The base of a stepper driver has to cool one chip and carry the rest of the driver; it stands on foam tape on an adapter's lid, in rooms up to 35 °C. Positions are from the middle of its top face, x across and y along. The chip, 15.7 x 29.3 mm, loses up to 7 W through its metal back and has two M3 screws at x 8.45, y -2.64 and 22.96. A circuit board takes four M3 screws at x -16.75 and 21.05, y ±33.5, whose tips reach 3.4 mm below the top face. A cover of 55 x 80 mm, 20 mm high and open on its +x side, takes two more M3 screws at the same x and y 44. That open side needs closing. Ten a year.

I saw 96 mm from a finned 6063 profile, then drill, tap and notch it. Ten a year don't pay for an extrusion die, so unless a stock profile has this section, it must be milled from 60 x 30 mm aluminium bar. The base is 3 mm thick, enough for a full M3 thread of one diameter, and it spreads the chip's heat sideways.

Below it stand seven fins, 1 mm thick and 5 mm high, at 6.3 mm pitch, with a 1.5 mm fin at the outer edge. The pitch puts every screw column in a channel, clear of the fins. The tips that come through have 5.3 mm or more between the fins and never touch the tape.

On the +x side a 2 mm flange rises 28.6 mm from the fin tips, just above the cover's top, and closes its open side. It has two open notches, 5 mm wide, for M4 screws; here the tape alone holds the driver, and they stay empty.

Black anodising helps the sink radiate, which counts because tape and lid block the air from below. The temperature at 7 W is still to be measured.

The model, in build123d:

```python
"""Heat sink. The origin lies at the fin tips, under the middle of the top face, which is z = 8."""

from build123d import *

SINK_W, SINK_L, SINK_LEFT = 57, 96, -27.5
FIN_H, BASE_T, FIN_T, EDGE_FIN_T, FIN_ROOT_R = 5, 3, 1, 1.5, 0.4
FINS, FIN_PITCH, FIRST_FIN = 7, 6.3, -19.9
WALL_T, WALL_H = 2, 28.6  # the sink's mounting flange
SLOT_W, SLOT_L, SLOT_Z = 5, 7.5, 16.5  # for M4 screws
BASE_TOP = FIN_H + BASE_T
WALL_X = SINK_LEFT + SINK_W - WALL_T
CHANNELS = [FIRST_FIN + (k + 0.5) * FIN_PITCH for k in range(FINS)]  # screws end between the fins
STUD_Y = 33.5
STUDS = [(x, y) for x in (CHANNELS[0], CHANNELS[-1]) for y in (-STUD_Y, STUD_Y)]  # the board's screws
STUD_D = 3
CHIP_AT = (CHANNELS[4], 10.16)
CHIP_SCREW_PITCH = 25.6
CHIP_SCREWS = [(CHIP_AT[0], CHIP_AT[1] + side * CHIP_SCREW_PITCH / 2) for side in (-1, 1)]
COVER_L = 80
COVER_SCREWS = [(x, (COVER_L + SINK_L) / 4) for x in (CHANNELS[0], CHANNELS[-1])]


def sink_profile():
    with BuildSketch() as profile:
        with Locations((SINK_LEFT, 0)):
            Rectangle(EDGE_FIN_T, BASE_TOP, align=Align.MIN)
        with Locations((SINK_LEFT, FIN_H)):
            Rectangle(SINK_W, BASE_T, align=Align.MIN)
        with Locations((WALL_X, 0)):
            Rectangle(WALL_T, WALL_H, align=Align.MIN)
        with Locations(*[(FIRST_FIN + k * FIN_PITCH, 0) for k in range(FINS)]):
            Rectangle(FIN_T, FIN_H, align=(Align.CENTER, Align.MIN))
        fillet([v for v in profile.vertices() if abs(v.Y - FIN_H) < 0.01], FIN_ROOT_R)
    return profile.sketch


with BuildPart() as sink:
    extrude(Plane.XZ * sink_profile(), SINK_L / 2, both=True)
    with BuildSketch(Plane.YZ.offset(WALL_X)):
        with Locations((-SINK_L / 2, SLOT_Z), (SINK_L / 2, SLOT_Z)):
            SlotOverall(2 * SLOT_L, SLOT_W)
    extrude(amount=WALL_T, mode=Mode.SUBTRACT)
    with Locations(*STUDS, *CHIP_SCREWS, *COVER_SCREWS):
        Hole(STUD_D / 2)

result = sink.part
```
